A jaw on a drone's branch cutter must press a twig with at least 25 N, 25 mm from its pivot, and a 12 mm stem with no more than 55 N. The spring sits round the jaw's 12.6 mm hub, in a space 18.6 mm high, and pushes on two flats, each 9.4 mm from the pivot's axis. Seen from above with the jaw shut, the fixed flat lies at 0° and takes a leg that points clockwise, touching it 8 to 14.5 mm from where the leg leaves the coil; the jaw's flat lies at -30°, takes a leg that points the other way, and begins 12.4 mm along it. Opening turns the jaw 46° anticlockwise, the lower leg is the jaw's, and one spring a year is wanted, for a dry hall.

The force has to act about the pivot, inside a ring round the hub, which suits a torsion spring bent from spring steel wire. It is left-handed, so that the opening jaw winds it up and doesn't unwind it.

The wire is 2.3 mm, in about six coils, of 16.5 mm mean diameter with the jaw fully open. That clears the hub by 0.8 mm all round and sets the legs' outer sides on the flats. The stiffness is 206,000 x 2.3⁴ / (64 x 16.5 x 6) = 910 N mm per radian. Wound by 50° with the jaw shut, it gives 794 N mm, or 32 N on a twig, and an estimated 45 N on a 12 mm stem.

Fully open it is wound by 96°. The bending stress is then about 1,280 MPa before the coil's curvature is counted, so hard spring wire is needed and its life is to be tested.

With the jaw fully open, a pitch of 2.6 mm keeps the coils apart, at 18 mm overall height. The 16 mm legs overlap the jaw's flat by 3.6 mm.

The model shows the spring free, as it is to be bent: made to its fully wound shape, it wouldn't press on the twig at all. Free, it needs 96° less, which is 6.04 - 96/360 = 5.78 coils, and the same wire then has a mean diameter of 16.5 x 6.04 / 5.78 = 17.3 mm. For the same height, its free pitch is 2.6 x 6.04 / 5.78 = 2.72 mm.

The model, in CadQuery:

```python
"""Jaw spring. Left-handed, so that the opening jaw winds it up; drawn free, as it is to be bent, the jaw's leg below.

Here the jaw's leg leaves the coil at 0°, and the fixed leg at 80°.
"""

import cadquery as cq

OPENING = 54
JAW_LEAD = 8
JAW_OPENING = OPENING - JAW_LEAD
SPRING_WIRE, SPRING_R, SPRING_PITCH, SPRING_COILS, SPRING_LEG = 2.3, 8.25, 2.6, 6, 16
SPRING_HEEL, SPRING_PRELOAD = -30, 50
SPRING_TURNS = SPRING_COILS + (SPRING_HEEL + JAW_OPENING) / 360  # with the jaw open, as SPRING_R and SPRING_PITCH are
FREE_TURNS = SPRING_TURNS - (SPRING_PRELOAD + JAW_OPENING) / 360
FREE_R, FREE_PITCH = SPRING_R * SPRING_TURNS / FREE_TURNS, SPRING_PITCH * SPRING_TURNS / FREE_TURNS  # the same wire and height in fewer coils

coil = cq.Wire.makeHelix(FREE_PITCH, FREE_PITCH * FREE_TURNS, FREE_R, lefthand=True)
jaw_leg = cq.Workplane("XZ", origin=(FREE_R, 0, 0)).circle(SPRING_WIRE / 2).extrude(-SPRING_LEG)
fixed_leg = (
    cq.Workplane("XZ", origin=(FREE_R, 0, FREE_PITCH * FREE_TURNS))
    .circle(SPRING_WIRE / 2)
    .extrude(SPRING_LEG)
    .rotate((0, 0, 0), (0, 0, 1), -360 * FREE_TURNS)
)

spring = (
    cq.Workplane("XZ", origin=(FREE_R, 0, 0))
    .circle(SPRING_WIRE / 2)
    .sweep(coil, isFrenet=True)
    .union(jaw_leg)
    .union(fixed_leg)
)

result = spring
```
